This shaft carries a servo's output from its last gear to the horn. Heights in mm from the lower face of the lower bearing.

- Ball bearings: 5 bore from 0 to 3, and 6 bore from 14.6 to 17.6. The upper one goes on over the horn end.
- Output gear from 7.3 to 11.3, pressed on from above: 7.8 bore with a flat 3.45 from the axis.
- Potentiometer blade, plastic, 2.5 × 1.8, reaching up to 2.6. It must follow without play.
- Horn: 25-tooth V spline, 5.92 over the tips and 5.32 at the roots, in a socket 3.4 deep. It must clear the case, which ends at 18.6. An M3 screw enters 4.6.
- Two gear wheels turn beside the shaft and must not touch it: one comes within 3.12 of its axis from 3.35 to 4.45, the other within 3.72 from 11.7 to 14.1.

Stall is 0.78 N m, with a 105 N side pull at height 24.7. Greased, −10 to 50 °C, 100,000 a year.

A fine V spline, a flat and a narrow blind slot would each need their own cutting operation. A powder die forms all three at once, so the shaft is pressed and sintered in bronze. The journals and gear seat are then turned, and the M3 thread tapped.

The journals are 4.99 and 5.99 mm. The gear seat is 7.84 mm, a 0.04 mm press, above a 9 mm ledge that stops the gear. A 6.7 mm collar lies under the upper bearing with 0.2 mm end play.

The slot is 1.9 mm wide. Four small ribs deep inside it leave 1.74 mm for the 1.8 mm blade, so it enters easily and then grips.

The spline is 3.7 mm long and starts 0.4 mm above the case. Its foot is the weakest section, since the screw hole runs through it: about 45 MPa in bending and 29 MPa in shear at stall. That is high for this material, so it needs a stall test.

CAD program (CadQuery, mm):

```python
"""Output shaft, horn end up. z = 0 is its lower end, 0.1 above the lower face of the lower bearing.
Constants ending in _Z are heights in the servo, where that face lies at 22.3."""

import cadquery as cq
from math import cos, pi, radians, sin, sqrt, tan

DECK_TOP = 25.3  # upper face of the lower bearing, as a height in the servo
LEAD_IN = 0.15
BUSH_L = 2
LOWER_BUSH_Z = 23.5
END_PLAY = 0.05
SMALL_SEAT_L = 1.2
SMALL_FACE = 2.8
GEAR_1_Z = LOWER_BUSH_Z + BUSH_L + END_PLAY
GEAR_3_Z = GEAR_1_Z + SMALL_SEAT_L + SMALL_FACE + END_PLAY
SPLINE_TEETH, SPLINE_D, SPLINE_ROOT_D, TIP_LAND, ROOT_LAND = 25, 5.92, 5.32, 0.12, 0.08
SPLINE_TOP, SPLINE_L, SPLINE_CHAMFER = 45, 3.7, 0.4
HORN_THREAD, HORN_PITCH, HORN_THREAD_L, HORN_DRILL_L = 3, 0.5, 5.5, 7  # depths
UPPER_BEARING, LOWER_BEARING = (6, 10, 3), (5, 9, 3)  # MR106 and MR95
UPPER_BEARING_Z, LOWER_BEARING_Z = 36.9, DECK_TOP - LOWER_BEARING[2]
JOURNAL_PLAY = 0.01
OUTPUT_END_PLAY = 0.2
SHAFT_Z, COLLAR_Z, COLLAR_D, WAIST_D = LOWER_BEARING_Z + 0.1, UPPER_BEARING_Z - OUTPUT_END_PLAY, 6.7, 5.7
OUTPUT_Z, OUTPUT_FACE = GEAR_3_Z, 4
D_BORE = 7.8
D_PRESS = 0.04
D_FLAT = 3.45
LEDGE_D = 9
LEDGE_H = 1
SLOT_L, SLOT_W, SLOT_DEPTH = 3.4, 1.9, 2.8
GRIP_BITE, GRIP_R, GRIP_L, GRIP_PITCH = 0.03, 0.2, 1.6, 1.1  # four ribs deep in the slot hold the potentiometer's blade without play
POT_BLADE = 1.8


def polar(r, angle):
    return r * cos(angle), r * sin(angle)


def turned(profile):
    """A solid of revolution about Z from (radius, z) corners."""
    return cq.Workplane("XZ").polyline(profile).close().revolve(360, (0, 0), (0, 1))


def serration():
    """Corners of the 25T servo spline; the first tooth lies on +X."""
    step, tip, root = 2 * pi / SPLINE_TEETH, SPLINE_D / 2, SPLINE_ROOT_D / 2
    land, foot = TIP_LAND / SPLINE_D, step / 2 - ROOT_LAND / SPLINE_ROOT_D
    tooth = ((root, -foot), (tip, -land), (tip, land), (root, foot))
    return [polar(r, k * step + angle) for k in range(SPLINE_TEETH) for r, angle in tooth]


def d_section(d, flat):
    """A round with one flat, on -X."""
    half = sqrt((d / 2) ** 2 - flat**2)
    return cq.Workplane("XY").moveTo(-flat, -half).threePointArc((d / 2, 0), (-flat, half)).close()


SHAFT_L = SPLINE_TOP - SHAFT_Z
LOWER_JOURNAL, UPPER_JOURNAL, GEAR_SEAT = LOWER_BEARING[0] - JOURNAL_PLAY, UPPER_BEARING[0] - JOURNAL_PLAY, D_BORE + D_PRESS
WAIST_H, SEAT_H, COLLAR_H = DECK_TOP - SHAFT_Z, OUTPUT_Z - SHAFT_Z, COLLAR_Z - SHAFT_Z
SEAT_TOP = SEAT_H + OUTPUT_FACE


def shaft_blank():
    """The pressed blank: a powder die forms the spline, the flat and the slot for the potentiometer's blade."""
    foot, root = SHAFT_L - SPLINE_L, SPLINE_ROOT_D / 2 - 0.02
    body = d_section(LEDGE_D, D_FLAT + D_PRESS / 2).extrude(foot - 0.5)
    runout = turned([(0, foot - 0.5), (root + 0.5, foot - 0.5), (root, foot), (0, foot)])  # the flutes run out on this cone
    spline = cq.Workplane("XY", origin=(0, 0, foot - 0.5)).polyline(serration()).close().extrude(SPLINE_L + 0.5)
    slot = cq.Workplane("XY").slot2D(SLOT_L, SLOT_W).extrude(SLOT_DEPTH)
    grips = (
        cq.Workplane("XY", origin=(0, 0, SLOT_DEPTH))
        .rarray(GRIP_PITCH, POT_BLADE + 2 * (GRIP_R - GRIP_BITE), 2, 2)
        .circle(GRIP_R)
        .extrude(-GRIP_L)
    )
    return body.union(runout).union(spline).cut(slot).union(grips)


lower, waist, ledge, seat, collar, upper = (d / 2 for d in (LOWER_JOURNAL, WAIST_D, LEDGE_D + 1, GEAR_SEAT, COLLAR_D, UPPER_JOURNAL))
thread_z, drill_z, core = SHAFT_L - HORN_THREAD_L, SHAFT_L - HORN_DRILL_L, (HORN_THREAD - HORN_PITCH) / 2
shaft = shaft_blank().intersect(turned([
    (0, 0), (lower - 0.3, 0), (lower, 0.3), (lower, WAIST_H), (waist, WAIST_H), (waist, SEAT_H - LEDGE_H), (ledge, SEAT_H - LEDGE_H),
    (ledge, SEAT_H), (seat, SEAT_H), (seat, SEAT_TOP - 0.3), (seat - 0.1, SEAT_TOP), (collar, SEAT_TOP), (collar, COLLAR_H), (upper, COLLAR_H),
    (upper, SHAFT_L - SPLINE_CHAMFER), (upper - SPLINE_CHAMFER, SHAFT_L),
    (HORN_THREAD / 2 + LEAD_IN, SHAFT_L), (HORN_THREAD / 2, SHAFT_L - LEAD_IN), (HORN_THREAD / 2, thread_z),
    (core, thread_z), (core, drill_z), (0, drill_z - core * tan(radians(31)))]), clean=True)

result = shaft
```
